A small animatronic head stands on a neck built up from three stacked pieces. This part runs through the stack, ties it together and keeps the neck from turning.

- Sockets: all 16.2 mm square and in line. The foot's socket is 5 mm deep; the column and servo box above it are open right through and together 47.6 mm high.
- The cover of the servo box must be able to clamp flat on the part's top end.
- Screws: one M3 x 6 on the axis at each end, entering 3.5 mm at the bottom and 4 mm at the top. Each clamps with 250 N and is undone for repairs.
- Loads: 5.5 N m of bending where it leaves the foot, and 25 N of pull when the product is lifted by its head.
- Indoors, up to 35 °C.
- 200 a year.

Bending decides how this pin is made. Printed upright, its layers would be pulled apart; printed lying in PLA, they run along it. A 16 mm square has a section modulus of 16³/6 = 683 mm³, so 5.5 N m gives about 8 MPa.

The side leaves 0.2 mm of clearance in the sockets, enough to push together by hand with little twist. The length is 5 + 47.6 = 52.6 mm, which brings the top end level with the box's rim for the cover to lie on. All edges have a 0.8 mm chamfer to find the sockets.

Repeated screwing would wear threads cut in plastic, so each end has a 4 mm hole for a brass insert 6 mm long. The 250 N clamp spreads over π x 4 x 6 = 75 mm², or 3.3 MPa. The holes are 7 mm deep, which leaves room for melted plastic.

The part in OpenSCAD (millimetres):

```openscad
// Square pin. It ends level with the box's rim, so that the lid is screwed down flat on its end and its insert.

$fn = 96;

LEAD = 0.4;  // lead-in and bed chamfers
INSERT_D = 4.0;
INSERT_LONG = 6;
SERVO_W = 12.2;
FOOT_H = 3;
FOOT_SINK = 2;
BASE_T = 10;
BASE_Z = FOOT_H - FOOT_SINK;
BASE_TOP = BASE_Z + BASE_T;
COLUMN_H = 26;
SQUARE = 16;
SQUARE_SINK = 5;
SHELF_T = 9.4;
BOX_Z = BASE_TOP + COLUMN_H;
BOX_H = SHELF_T + SERVO_W;
BOX_TOP = BOX_Z + BOX_H;
eps = 0.01;

// A box on z = 0 with all its edges chamfered by c.
module chamfered_box(size, c) {
    translate([0, 0, size.z / 2])
        hull() {
            cube([size.x, size.y - 2 * c, size.z - 2 * c], center = true);
            cube([size.x - 2 * c, size.y, size.z - 2 * c], center = true);
            cube([size.x - 2 * c, size.y - 2 * c, size.z], center = true);
        }
}

// The hole of a heat-set insert, down from z = 0, with room for the melt.
module insert_seat(length) {
    translate([0, 0, -length - 1])
        cylinder(d = INSERT_D, h = length + 1 + eps);
}

length = BOX_TOP - BASE_TOP + SQUARE_SINK;

difference() {
    chamfered_box([SQUARE, SQUARE, length], 2 * LEAD);
    mirror([0, 0, 1]) insert_seat(INSERT_LONG);
    translate([0, 0, length]) insert_seat(INSERT_LONG);
}
```
